Wanted: the face of a toy tarantula, that is two feelers bent inward at a knee and two egg-shaped jaws between them. 200,000 a year.

Sizes in mm from the floor (z), the centre line (x) and toward the tail (y).

- It is held between the two body shells, which meet at z 13. A screw boss 3.6 across passes at (0, −28). Above, a rib of the upper shell comes down to z 16.
- The shells leave an opening on the centre line, 6.6 wide and up to z 16.1, and one for each feeler, 4.4 wide, starting at (±6.5, −27.3, 13.6) and running forward, outward and up.
- The head's front is at y −33.5; the jaws must clear it.
- Nothing ahead of y −51.5, as the toy is 101 long and its tail ends at y 49.5, and nothing near the floor.
- The face meets walls first: 28 g at 0.41 m/s.
- It goes in from above before the shell is closed.

Four separate limbs would need four joints, so I make feelers and jaws one ABS moulding on a common tongue.

The tongue is 6.4 mm wide in the opening and 3 thick, which fills the height between seam and rib. An eye in it takes the upper shell's front screw boss, so the closed shells hold the piece without a fastener of its own. That thickness also lets plastic reach the jaws and feelers. A crossbar of the same thickness ties the feelers' roots to it.

The feelers taper from about 4 mm to 3.3, with a step on each length. A hit on a wall brings ½ × 0.028 × 0.41² = 2.4 mJ, which I expect them to take by bending; it is to be tested. The jaws are eggs 6.3 mm across that lean inward by 12 degrees. Their backs are cut to a circle of 11.2 mm radius round the head, drafted both ways from the parting.

The part in build123d (millimetres):

```python
"""Palps."""

import functools
import math
from build123d import *

SIDES = (1, -1)  # left, right
DRAFT = 0.6  # degrees, on ribs and bosses
FIT = 0.2  # of one moulding in another
SEAM = 13
PALP = ((6.5, -27.3, 13.6), (15, -39.3, 17.4), (7.6, -49.4, 10.1))
PALP_ARM = ((0, 4.1), (0.55, 4.2), (0.56, 3.6), (1, 3.4))
PALP_HAND = ((0, 3.8), (0.5, 4), (0.51, 3.4), (1, 3.3))
JAW_AT, JAW_D, JAW_TOP, JAW_FANG, JAW_LEAN = (3.3, -33.8, 15.2), 6.3, 3.5, 5.4, 12
NOSE_Y, NOSE_R = -22.5, 11.2  # the jaws' backs clear the head on this circle
TONGUE_WIDTH, TONGUE_THICK, TONGUE_TAIL, WEB_WIDTH, WEB_LENGTH, WEB_THICK = 6.4, 3, 8.2, 3.7, 3.4, 2
BOSS_D = 3.6
FRONT_SCREW = (0, -28)


def taper(foot, tip):
    return abs(tip - foot) * math.tan(math.radians(DRAFT))


def boss(at, d, foot, tip):
    """A drafted post or hole, d across at its tip."""
    with BuildPart() as post:
        with Locations(Plane((*at, foot), z_dir=(0, 0, tip - foot))):
            Cone(d / 2 + taper(foot, tip), d / 2, abs(tip - foot), align=(Align.CENTER, Align.CENTER, Align.MIN))
    return post.part


def palp_line(side):
    return [Vector(side * x, y, z) for x, y, z in PALP]


def limb(start, end, stations, round_start=True, round_end=False):
    """A round limb through stations (share of its length, diameter)."""
    along = Vector(end) - Vector(start)
    line = [(share * along.length, d / 2) for share, d in stations]
    (x0, r0), (x1, r1) = line[0], line[-1]
    first, last = (x0 - r0 * round_start, 0), (x1 + r1 * round_end, 0)
    plane = Plane(start, x_dir=along, z_dir=along.cross(Vector(0, 0, -1)).rotate(Axis((0, 0, 0), along), 160))
    with BuildPart() as part:
        with BuildSketch(plane):
            with BuildLine():
                RadiusArc(first, line[0], r0) if round_start else Line(first, line[0])
                Polyline(*line)
                RadiusArc(line[-1], last, r1) if round_end else Line(line[-1], last)
                Line(last, first)
            make_face()
        revolve(axis=Axis(start, along))
    return part.part


def egg(centre, along, d, back, front):
    """An egg d across, reaching back behind its centre and front ahead of it."""
    along = Vector(along).normalized()
    with BuildPart() as part:
        with BuildSketch(Plane(centre, x_dir=along, z_dir=along.cross(Vector(0.1, 1, 0.3)))):
            with BuildLine():
                Bezier((-back, 0), (-back, 0.27 * d), (-0.55 * back, d / 2), (0, d / 2))
                Bezier((0, d / 2), (0.42 * front, d / 2), (front, 0.22 * d), (front, 0))
                Line((front, 0), (-back, 0))
            make_face()
        revolve(axis=Axis(centre, along))
    return part.part


@functools.cache
def make_palps():
    x, y, z = JAW_AT
    lean = math.radians(JAW_LEAN)
    with BuildPart() as jaws:
        add([egg((side * x, y, z), (-side * math.sin(lean), 0, -math.cos(lean)), JAW_D, JAW_TOP, JAW_FANG) for side in SIDES])
        for way in SIDES:  # drafted both ways from the parting
            add(boss((0, NOSE_Y), 2 * NOSE_R, z + way * JAW_D, z), mode=Mode.SUBTRACT)
    with BuildPart() as palps:
        with BuildSketch(Plane.XY.offset(SEAM)):  # a tongue with an eye for the front boss, thick enough to feed jaws and palps
            with Locations(FRONT_SCREW):
                RectangleRounded(TONGUE_TAIL, TONGUE_TAIL / 2, TONGUE_THICK / 2, align=(Align.CENTER, Align.MIN))
                Rectangle(TONGUE_WIDTH, FRONT_SCREW[1] - (NOSE_Y - NOSE_R - 0.5), align=(Align.CENTER, Align.MAX))
            with Locations((0, PALP[0][1])):
                Rectangle(2 * PALP[0][0] - 1, WEB_WIDTH - 1)
        extrude(amount=TONGUE_THICK)
        with BuildSketch(Plane.XY.offset(SEAM)):
            for root, knee, _ in map(palp_line, SIDES):
                with Locations(Location((root.X, root.Y), math.degrees(math.atan2(knee.Y - root.Y, knee.X - root.X)))):
                    Rectangle(WEB_LENGTH, WEB_WIDTH, align=(Align.MIN, Align.CENTER))
        extrude(amount=WEB_THICK)
        add(boss(FRONT_SCREW, BOSS_D + FIT, SEAM + 2 * TONGUE_THICK, SEAM - 1), mode=Mode.SUBTRACT)
        add(jaws.part)
        for root, knee, tip in map(palp_line, SIDES):
            add(limb(root, knee, PALP_ARM))
            add(limb(knee, tip, PALP_HAND, round_end=True))
    return palps.part


result = make_palps()
```
